The front panel of a pass box, about 7 kg with its instruments, hangs on six fixed pins, three up each side. This part links the panel to the right-hand three.

- **Pins:** 6 mm diameter, 205 mm apart in height, axes 18.5 mm behind the panel's back when shut. They reach 10.8 mm inward from the edge of the opening behind the panel.
- **Closing:** the panel can be lifted 9 mm at most. Lowering it must draw it in by at least 2 mm, against a gasket that pushes with 400 N on all six pins. Separate screws pull it down.
- **Service:** drawn out 100 mm, the panel must hang safely by itself while its hoses are undone.
- **Room:** 2 to 18 mm inside the opening's edge. Above and below stand two cross angles, 467.8 mm apart and centred on the middle pin. Their feet, 2 mm thick, run 12 mm inward from there on the panel's back.
- **Yearly need:** 600.

One folded angle of 2 mm 304 does both jobs: its foot is spot welded to the panel, and its leg is laser-cut into hooks. The foot is 14 mm wide and 442.8 long, so it ends 0.5 mm short of the cross angles' feet. The leg fills the 467.8 mm between the angles and passes over those feet.

Each hook drops behind its pin and bears on it with a 20° ramp. The pin runs on the ramp for the last 5.8 mm of lowering, which draws the panel in by 5.8 x tan 20° = 2.1 mm. That covers the 2 mm of squeeze. Each pin then holds 400/6 = 67 N.

The upper two hooks run on as arms 24 mm high. A notch 7 mm wide, 100 mm behind each hook, drops over the pin when the panel is drawn out. Behind it a tail reaches 4 mm lower and stops the panel from being pulled off. If only the topmost arm on each side carries, the worst place is the neck, 18.1 mm across, that runs slantwise from the inner corner of its hook to the corner where the arm's top meets the leg: it bends under 35 N x 93 mm, or 30 MPa.

The part in FreeCAD (millimetres):

```python
"""Right hanger. Angle along y with three hooks that open downward, each with a ramp behind its pin; the upper two run on as arms, notched for the open panel.

Seen from the front, x runs to the right, y up and z toward the viewer. The origin lies on the panel's back, at the height of the middle pin
and on the leg's outer face, which is 2 mm inside the opening's edge.
"""

import math
import FreeCAD as App
import Part
from FreeCAD import Vector

HEIGHT = 1100
T = 1.2  # cabinet sheet, bent at an inside radius of one thickness
PLATE_T = 1.5  # front panel
BRACKET_T = 2
HEAD_Z = 576  # underside of the front panel, above the cabinet's foot
PANEL_H = HEIGHT - HEAD_Z
PANEL_Z = HEAD_Z + PANEL_H / 2
PANEL_OPENING = 484
PANEL_LIFT, PANEL_PARK = 9, 100  # it is lifted off its ramps, and drawn out to hang open while its hoses and lead are undone
PANEL_RIB, PANEL_RIB_PLAY = (14, 31), 2  # foot and depth of the four angles behind it, and their room in the opening
PANEL_REST = (8, 12, 20)
HANGER_LOW = HEAD_Z + T + PANEL_REST[2]
HANGER_HIGH = PANEL_Z + PANEL_OPENING / 2 - PANEL_LIFT - PANEL_RIB_PLAY
HANGER_L = HANGER_HIGH - HANGER_LOW
HOOK_PIN, HOOK_PITCH, HOOK_DEPTH, HOOK_ANGLE = (6, 12), 205, 20, 20  # three pins a side, and the ramps that draw the panel onto its gasket
HOOK_PLAY, HOOK_ROOM, HOOK_MOUTH, HOOK_ARM, HOOK_TAIL, HOOK_R = 0.5, 2, 18, 24, (10, 4), 1
HOOK_SLOPE = math.tan(math.radians(HOOK_ANGLE))
HOOKS_Y = (-HOOK_PITCH, 0, HOOK_PITCH)


def prism(points, direction):
    """Solid drawn from a closed outline through the points."""
    return Part.Face(Part.makePolygon(points + points[:1])).extrude(direction)


(foot, deep), (tail, drop), r = PANEL_RIB, HOOK_TAIL, HOOK_PIN[0] / 2
pin, room, tip, notch = PLATE_T - HOOK_DEPTH, r + HOOK_ROOM, r + HOOK_PLAY - PANEL_LIFT, r + HOOK_PLAY
back, end, relief = -deep - pin, -PANEL_PARK - notch - tail, 2 * BRACKET_T + HOOK_PLAY
ramp = [(y, y * HOOK_SLOPE - r * math.hypot(1, HOOK_SLOPE)) for y in (room, tip)]

# bent angle, its inside radius one thickness
half = HANGER_L / 2 - foot - HOOK_PLAY
section = [(0, -relief), (0, 0), (-foot, 0), (-foot, -BRACKET_T), (-BRACKET_T, -BRACKET_T), (-BRACKET_T, -relief)]
angle = prism([Vector(x, -half, z) for x, z in section], Vector(0, 2 * half, 0))
for corner, radius in ((Vector(-BRACKET_T, 0, -BRACKET_T), BRACKET_T), (Vector(0, 0, 0), 2 * BRACKET_T)):
    bend = [e for e in angle.Edges if e.CenterOfMass.distanceToPoint(corner) < 0.01]
    angle = angle.makeFillet(radius, bend)

# leg with the hooks along its rear edge, away from the panel
side = HANGER_L / 2 - BRACKET_T
outline = [Vector(0, -side, -relief), Vector(0, -side, -deep)]
for y in HOOKS_Y:
    hook = [(tip - HOOK_MOUTH, back), (tip - HOOK_MOUTH / 2, room), (room, room), *ramp]
    if y in HOOKS_Y[1:]:
        hook += [
            (tip, notch - PANEL_PARK),
            (r, notch - PANEL_PARK),
            (r, -notch - PANEL_PARK),
            (tip - drop, -notch - PANEL_PARK),
            (tip - drop, end),
            (tip + HOOK_ARM, end),
            (tip + HOOK_ARM, back),
        ]
    else:
        hook.append((tip, back))
    outline += [Vector(0, y + a, pin + b) for a, b in hook]
outline += [Vector(0, side, -deep), Vector(0, side, -relief)]
leg = prism(outline, Vector(-BRACKET_T, 0, 0))
corners = [
    e for e in leg.Edges
    if e.BoundBox.XLength > BRACKET_T / 2 and abs(e.CenterOfMass.y) < HANGER_L / 2 - 2 * BRACKET_T
]
leg = leg.makeFillet(HOOK_R, corners)

result = angle.fuse(leg).removeSplitter()
Part.show(result)
```
